Wires run through the middle of a robot joint, inside a motor shaft that spins at 3,030 rpm. They need a guard that turns with the slow output ring and can be fitted by hand.

- Datum: the output ring's outer face, z = 0. Nothing may stand out past it.
- The ring's hole is 53 mm across. A groove 0.5 mm deep runs round it from z = 1.2 to 2.6. A bearing starts at z = 4.
- The shaft's bore is 20 mm, from z = 13 to 108.
- A fixed circuit board with a 17.5 mm hole lies from z = 109 to 110.6. The guard must pass it.
- Up to eight thin wires twist by up to a turn each way and must not meet an edge where they enter at z = 0.
- 9,000 a year, three per arm.

The guard is a long thin tube on a snap-in flange, moulded in PA6, which slides well on wire and bends at the snaps without cracking.

The tube is 16.8 mm across at the flange and tapers by 0.55° a side to 14.7 mm at the tip. That draft lets a 111 mm core draw out, and it leaves 1.4 mm of air in the board's hole when the tube stands straight. With a 1.3 mm wall the bore is still 12 mm at its narrowest, ample room for eight thin wires. At the flange it opens in a 7 mm radius, so the twisting wires roll over a curve. The tip ends 1 mm past the board.

Three barbs, 3 mm wide and 0.4 mm high, catch in the ring's groove. A closed rim would be too stiff for a thumb, so a 1 mm slot behind each barb lets it give. On one side the rim has a flat 0.6 mm deep for the gate, whose stub then can't rub in the hole.

The tube needs that much air because it doesn't stay quite straight. The barbs have 0.34 mm of play along the groove, and nothing else steadies the flange. From one barb to the line through the other two is 40 mm, and the board is 109 mm further up, so the tube can lean 0.34 × 109 / 40 = 0.9 mm there. That leaves 0.5 mm. A tube 2 mm wider would have only 0.4 mm of air to begin with, and would rub on the board.

The same play moves the flange's edge toward the datum. The barbs can slide out by 0.2 mm, and the edge 13 mm beyond the line through two of them then tips out by another 0.34 × 13 / 40 = 0.1 mm. So the flange's face lies 0.4 mm inside the datum, which leaves 0.1 mm; from 0.2 mm inside, the edge would stand out.

The part in CadQuery (millimetres):

```python
"""Large wire sleeve. Three barbs catch in the output ring's groove. A slot behind each frees the rim from the flange, so that it gives under a thumb.
The output ring's outer face, the brief's z = 0, lies at z = -77 here; z points the same way."""

from math import cos, pi, radians, sin, sqrt, tan
import cadquery as cq

SLIP = 0.05
BARB = 0.4
gear_end = -77
front = (45, 58, 7)
post_z = 17
sleeve_r, sleeve_wall, funnel, sleeve_slot = 8.4, 1.3, 7, 45
LOW_POST = 15
BOARD = 1.6
SLEEVE_RIM = 2.6
SLEEVE_SNAP = dict(angles=(60, 180, 300), barb=3, slot=1, flat=0.6)  # widths of barbs and slots, and depth of the flat that sinks the gate
board_z = post_z + LOW_POST
lip_r = front[1] / 2 - 2.5


def polar(radius, angle):
    return radius * cos(radians(angle)), radius * sin(radians(angle))


def snap_bead(r, top):
    """On a skirt that is pushed upward into a bore: a square catch under a ramp."""
    return [(r, top - 1.2), (r + BARB, top - 1.2), (r + BARB, top - 0.7), (r - 0.1, top)]


# The barbs' play lets it tip, so the flange's face lies 0.4 inside the output ring's.
low, top, rim = gear_end + 0.4, board_z + BOARD + 1, gear_end + SLEEVE_RIM
tip = sleeve_r - (top - low) * tan(radians(0.55))
inner = lip_r - sleeve_wall
profile = [(sleeve_r - sleeve_wall, low), (lip_r - SLIP, low), (lip_r - SLIP, rim), (inner, rim), (inner, low + sleeve_wall),
           (sleeve_r, low + sleeve_wall), (tip, top), (tip - sleeve_wall, top)]

snap = SLEEVE_SNAP
bead, width, flat = snap_bead(lip_r, rim), snap["barb"] / lip_r * 180 / pi, lip_r - snap["flat"]

sleeve = cq.Workplane("XZ").polyline(profile).close().revolve(360, (0, 0, 0), (0, 1, 0))
sleeve = sleeve.faces("<Z").edges(cq.selectors.RadiusNthSelector(0)).fillet(funnel)
sleeve = sleeve.edges("%CIRCLE").filter(lambda e: abs(e.radius() - sleeve_r) < 1e-3).fillet(funnel - sleeve_wall)

# the rim runs straight at the gate, whose stub so stays clear of the bore
chord_x = flat - sleeve_wall
chord_y = sqrt(flat**2 - chord_x**2)
sleeve = sleeve.union(
    cq.Workplane("XY", origin=(0, 0, low))
    .moveTo(chord_x, -chord_y)
    .threePointArc((flat, 0), (chord_x, chord_y))
    .close()
    .extrude(rim - low)
)
sleeve = sleeve.cut(cq.Workplane("YZ", origin=(flat, 0, rim)).rect(lip_r, 10).extrude(2))

barb = (
    cq.Workplane("XZ")
    .polyline([(flat, bead[0][1]), *bead[1:], (flat, rim)])
    .close()
    .revolve(width, (0, 0, 0), (0, 1, 0))
)
for angle in snap["angles"]:
    sleeve = sleeve.union(barb.rotate((0, 0, 0), (0, 0, 1), angle - width / 2))

half, slot_r = sleeve_slot / 2, inner - snap["slot"]
slot = (
    cq.Workplane("XY", origin=(0, 0, low))
    .moveTo(*polar(inner, -half))
    .threePointArc((inner, 0), polar(inner, half))
    .tangentArcPoint(polar(slot_r, half), relative=False)
    .threePointArc((slot_r, 0), polar(slot_r, -half))
    .tangentArcPoint(polar(inner, -half), relative=False)
    .close()
    .extrude(sleeve_wall)
)
for angle in snap["angles"]:
    sleeve = sleeve.cut(slot.rotate((0, 0, 0), (0, 0, 1), angle))

result = sleeve
```
